- Carries one motor of a racing quadcopter, out from the body. The same piece should serve all four corners, two of which mirror the others.
- Datum: motor axis, x outward along the arm, mm.
- Motor: four M3 screws on a 16 circle, at 45 degrees to x. A screw head 4.7 across dips 0.4 below the motor's seat on the axis, and a 6 mm washer must come out that way.
- Root: between two plates 5 apart, with M3 screws at (-77.8, -1.5) and (-82.5, 7.8).
- The craft's middle plane crosses the arm's axis at x = -98.5, and its outward normal is 28 degrees off that axis, toward -y. The opposite arm starts there.
- Three wires in a sleeve 6.3 wide lie on top from x = -18 to -42, and are tied down.
- Loads: 16 N up at the motor, and a 100 N knock there.
- 4,000 a year, used outdoors.

A flat piece with plain through holes can be turned over, so one outline serves both hands. It is drilled and routed from 5 mm carbon fibre sheet in epoxy, which fills the gap between the plates. The fibres run along and across the arm, and the sheet's bending strength along it is at least 400 MPa. Carbon conducts, so the cut edges are sanded smooth, to spare the sleeve and the wires in it.

The shank is 12 mm wide, enough for the wire sleeve. The weakest section is at the outer root screw: (12 - 3.2) x 5² / 6 = 37 mm³. Lift gives 16 x 77.8 / 37 = 34 MPa, under a tenth of the sheet's bending strength. The 100 N knock gives 210 MPa, about half of that strength, and the arm holds. Phenolic laminate bears only about 100 MPa, and would break at half the knock.

The end widens to about 22 mm round the motor screws and runs out to a blunt point. A 7 mm bore clears the screw head and passes the washer. The root is cut parallel to the middle plane, 0.1 mm short of it, so opposite arms all but touch.

CAD program (CadQuery, mm):

```python
"""Arm. Origin on the motor's axis, in the middle of the thickness: turned over, it is the other side's arm."""

import math
import cadquery as cq

DIAGONAL = 225
MOTOR_X = 87
MOTOR_Y = math.sqrt((DIAGONAL / 2) ** 2 - MOTOR_X ** 2)
SWEEP = 28  # of the arms from the cross axis
ARM_T = 5  # carbon fibre sheet, fibres along x and y, 400 MPa in bending along x
ARM_W = 12
M3_CLEAR = 3.2
MID_POST = (10.5, 39.5)
ARM_BOLT = (19, 33.5)
ROOT_GAP = 0.1  # from the middle to each arm's butt face
MOTOR_PCD = 16  # standard motor pattern, four M3
PAD_BORE = 7  # clears the shaft screw
PAD_EDGE = [(-16, ARM_W / 2, 9), (-9.5, 10.6, 3), (-3.5, 11, 2.5), (0, 8.4, 1.5), (3.5, 11, 2.5), (9.5, 10.2, 5), (12, 7.4, 2), (19, 5.6, 14)]
PAD_TIP = (27.5, 0, 2.6)
ROOT_LOBE = [(ROOT_GAP, 44.5, 1), (14, 44.5, 3)]  # round the standoff's screw, in the frame's coordinates


def rounded(corners):
    """A face through corners (x, y, radius)."""
    points = [c[:2] for c in corners]
    shape = cq.Sketch().polygon(points + points[:1])
    for x, y, r in corners:
        shape = shape.reset().vertices(cq.selectors.NearestToPointSelector((x, y, 0))).fillet(r)
    return shape.reset()


def on_arm(x, y):
    """A point of the frame in the coordinates of the rear left arm."""
    dx, dy = x - MOTOR_X, y - MOTOR_Y
    c, s = math.cos(math.radians(SWEEP)), math.sin(math.radians(SWEEP))
    return dx * c + dy * s, dy * c - dx * s


def arm_edge_y(x, side):
    """Where the rear left arm's front (-1) or rear (1) edge crosses x."""
    return MOTOR_Y + (x - MOTOR_X) * math.tan(math.radians(SWEEP)) + side * ARM_W / 2 / math.cos(math.radians(SWEEP))


def pad_corners():
    return [*[(x, -y, r) for x, y, r in PAD_EDGE], PAD_TIP, *PAD_EDGE[::-1]]


root = [(17, arm_edge_y(17, 1), 3), *ROOT_LOBE[::-1], (ROOT_GAP, arm_edge_y(ROOT_GAP, -1), 1)]
profile = (
    rounded(pad_corners() + [(*on_arm(x, y), r) for x, y, r in root])
    .circle(PAD_BORE / 2, mode="s")
    .parray(MOTOR_PCD / 2, 45, 360, 4)
    .circle(M3_CLEAR / 2, mode="s")
    .reset()
    .push([on_arm(*ARM_BOLT), on_arm(*MID_POST)])
    .circle(M3_CLEAR / 2, mode="s")
    .reset()
)

result = cq.Workplane("XY", origin=(0, 0, -ARM_T / 2)).placeSketch(profile).extrude(ARM_T)
```
